We need the base on which a stacker's fixed mast and lift rams stand. x is measured from the truck's centreline, y toward the forks.

Underneath are two leg bars, x = 140 to 240 on each side, with M16 threads 30 deep at (±190, 100) and (±190, 165). On top stand two mast channels, x = 340 to 400, y = 70 to 190. Two rams of 50 mm, each with a peg of 19.6 × 15 below, stand at (±300, 22) and press down with 18 kN each. A height encoder has 6.6 mm holes at (58, 150) and (162, 150).

The load's tipping moment adds 19 kN fore and aft. A bulkhead ends at y = -30. Side frames begin at x = ±381 and end at y = 65. Two hoses and a cable, 12 mm each, rise between x = -114 and -66, y = -1 and 28. The mast and the legs are separate weldments. Yearly need: 200.

Each ram stands 60 mm outside its leg, so the plate works as a short cantilever: 18 kN × 60 = 1.1 kN m. A strip 100 wide and 30 thick has a modulus of 15 cm³ and sees about 73 MPa. S355 plate, plasma cut, carries that without ribs, which would stand in the way of the encoder and the rams.

The outline follows its neighbours. It stays 8 mm off the bulkhead, 4 and 3 off the side frames, and then widens to x = ±406, which leaves a 6 mm ledge for the weld outside each channel. The middle of the front edge is set back to y = 40 between the legs, where hoses and cable come up.

Four 20 mm holes take the M16 bolts under washers, since two weldments never match exactly; clamping friction carries the 19 kN. The rams' pegs drop into plain 20 mm holes, so a ram lifts out. Two M6 threads hold the encoder.

The part in OpenSCAD (millimetres):

```openscad
// Foot plate.

$fn = 96;

SIDE_X = 387;  // outer face of skirt and side frames
WALL_T = 6;  // their plate and the bulkheads'
INNER_X = SIDE_X - WALL_T;
LEG_X = 190;
LEG_W = 100;
REAR_Y = -30;
FRAME_END = 65;
MAST_X = 400;
MAST_Y = 130;
CHANNEL_W = 120;
MAST_BACK = MAST_Y + CHANNEL_W / 2;
FOOT_T = 30;
FOOT_BOLTS = [for (x = [-LEG_X, LEG_X], y = [100, 165]) [x, y]];
RAM_X = 300;
RAM_Y = 22;
RAM_PEG_D = 20;
SHEAVE_Y = 85;
SHEAVE_R = 55;
ROOMY_16 = 20;  // M16 holes under washers, where a bolt meets a weldment's tolerance

REEL_AT = [110, SHEAVE_Y + SHEAVE_R + 10];
REEL_EARS = [[-52, 0], [52, 0]];
REEL_SCREWS = [for (ear = REEL_EARS) REEL_AT + ear];

NOTCH_X = LEG_X - LEG_W / 2;
NOTCH_Y = 40;
NOTCH_R = 15;
FOOT_R = 10;
eps = 0.01;

// A rectangle symmetric about the y axis.
module band(half_width, y0, y1) {
    translate([-half_width, y0]) square([2 * half_width, y1 - y0]);
}

module outline() {
    // between the side frames, notched between the legs
    offset(r = -NOTCH_R) offset(delta = NOTCH_R)
        offset(r = FOOT_R) offset(delta = -FOOT_R)
            difference() {
                band(INNER_X - 4, REAR_Y + 8, MAST_BACK + 2);
                band(NOTCH_X, REAR_Y + 8 - 1, NOTCH_Y);
            }
    // under the masts, behind the side frames
    band(MAST_X + 6, FRAME_END + 3, MAST_BACK + 2);
}

module holes(d, points) {
    for (p = points)
        translate([p[0], p[1], -eps]) cylinder(d = d, h = FOOT_T + 2 * eps);
}

difference() {
    linear_extrude(FOOT_T) outline();
    holes(ROOMY_16, FOOT_BOLTS);
    holes(RAM_PEG_D, [for (x = [-RAM_X, RAM_X]) [x, RAM_Y]]);
    holes(6, REEL_SCREWS);
}
```
